The floor-level leg of a driverless forklift ends in two steel bars, and this part closes the end and carries a soft safety bumper. From the leg's centreline the bars lie between 97.5 and 117.5 mm on either side, and from 26 to 62 mm above the floor. The bumper's aluminium rail, 230 × 24 × 4 mm, is centred 44 mm above the floor and has M5 screws 80 mm either side of centre. An M12 × 1 sensor looks out through the middle, and the bumper's 4 mm lead comes through 30 mm to one side. If the vehicle backs into something solid, its drive, which is held to 0.8 kN, pushes on. Floors are wet. 90 are needed each year.

This is a cross-member and a mounting face in one, so a single flat bar across both leg ends is enough. It is 235 mm long and 36 mm high, the same as the leg's end, and is welded to both bars.

The thickness follows from the push. With 0.8 kN at the centre of the 195 mm gap, the moment is 39 N m. The weakest section is at the sensor's hole, where 24 mm of height remains; at 10 mm thick that gives 97 MPa, well inside S235's yield.

Ten millimetres also holds the threads: M5 for the rail's screws and M12 × 1 for the sensor, which can be screwed in until it is flush with the rail. The lead has a plain 6.6 mm hole. All four holes lie on one line, 44 mm above the floor. The outline is laser-cut; the threads are drilled and tapped.

The model, in FreeCAD:

```python
"""Tip bar, drawn lying flat: x runs from the leg's centreline, y is the height above the floor, and z is the thickness, from the rail's face."""

import FreeCAD as App
import Part
from FreeCAD import Vector

SIDES = (1, -1)
CLEAR = {3: 3.4, 4: 4.5, 5: 5.5, 6: 6.6, 8: 9, 10: 11, 12: 13.5, 16: 17.5}  # ISO 273 clearance holes
TIP_WAY_X = 30
BARREL = (12, 60)
LEG_X = (97.5, 117.5)
TIP_Z = (26, 62)
TIP_BAR_T = 10
TIP_AXIS_Z = 44
TIP_SCREW_X = 80
TIP_SENSOR = BARREL


def span(pair):
    return pair[1] - pair[0]


def holes(d, points):
    """Round holes through the bar's thickness, as a list of cylinders to cut."""
    return [Part.makeCylinder(d / 2, TIP_BAR_T + 2, Vector(x, y, -1)) for x, y in points]


bar = Part.makeBox(2 * LEG_X[1], span(TIP_Z), TIP_BAR_T, Vector(-LEG_X[1], TIP_Z[0], 0))
cutters = holes(5, [(side * TIP_SCREW_X, TIP_AXIS_Z) for side in SIDES])
cutters += holes(CLEAR[6], [(TIP_WAY_X, TIP_AXIS_Z)])
cutters += holes(TIP_SENSOR[0], [(0, TIP_AXIS_Z)])

result = bar.cut(cutters)
Part.show(result)
```
